- Upright at each end of a carrier's tailgate, which is 1,000 mm wide, 410 high and 30 thick.
- Datum: the gate's lower edge.
- Top and bottom rails, 30 mm square, meet it at the corners.
- A stiff cross brace meets its inner side from 148 to 198 mm up. Two cords hold the open gate level by that brace.
- Load: the gate lies open and a man steps on one corner of its rim, 1 kN at 410 mm.
- A lock lug, a guard plate and a bumper are fixed to its faces, so these must be flat.
- Lifted by hand, and left out in the rain.
- 200 a year.

The step on the corner decides it. From the brace's upper edge to the rim is 212 mm, so one stile alone sees 1 kN x 212 = 212 Nm. In 30 x 30 x 1.2 tube, with 1.2 cm³, that is 173 MPa. S235 holds it with a third to spare, and the top rail will pass some of the load to the far stile. Below the brace the moment is larger, and there I count on both stiles; a load test must show it.

The gate's thickness fixes 30 mm in the direction that bends. I keep the other side at 30 too, so both ends match the square rails and can be mitred at 45 degrees. Mitres close the tube against rain without caps.

The long edge, facing outward, is the gate's full 410 mm; the inner one is 350. Flat faces take the lug, guard and bumper by welding, so the tube needs no holes. It is sawn from stock and coated with the gate.

The model, in FreeCAD:

```python
"""Gate stile. z runs up from 15 mm above the gate's lower edge; the long side, at +x, faces outward."""

import FreeCAD as App
import Part
from FreeCAD import Vector

BOX_Z = 390
BOX_TOP = 800
FACE = 30
TUBE_WALL = 1.2
WALL_H = BOX_TOP - BOX_Z
w = FACE
h = FACE
wall = TUBE_WALL
length = WALL_H - FACE
mitred = True


def rounded_bar(width, height, radius):
    """Bar along z, centred on the z axis, with its four long edges rounded."""
    bar_length = length + 2 * w * mitred
    bar = Part.makeBox(width, height, bar_length, Vector(-width / 2, -height / 2, -w * mitred))
    long_edges = [e for e in bar.Edges if abs(e.Length - bar_length) < 1e-6]
    return bar.makeFillet(radius, long_edges)


piece = rounded_bar(w, h, 2 * wall).cut(rounded_bar(w - 2 * wall, h - 2 * wall, wall))
if mitred:
    profile = Part.makePolygon([
        Vector(-w, -h, w),
        Vector(w, -h, -w),
        Vector(w, -h, length + w),
        Vector(-w, -h, length - w),
        Vector(-w, -h, w),
    ])
    piece = piece.common(Part.Face(profile).extrude(Vector(0, 2 * h, 0)))

result = piece
Part.show(result)
```
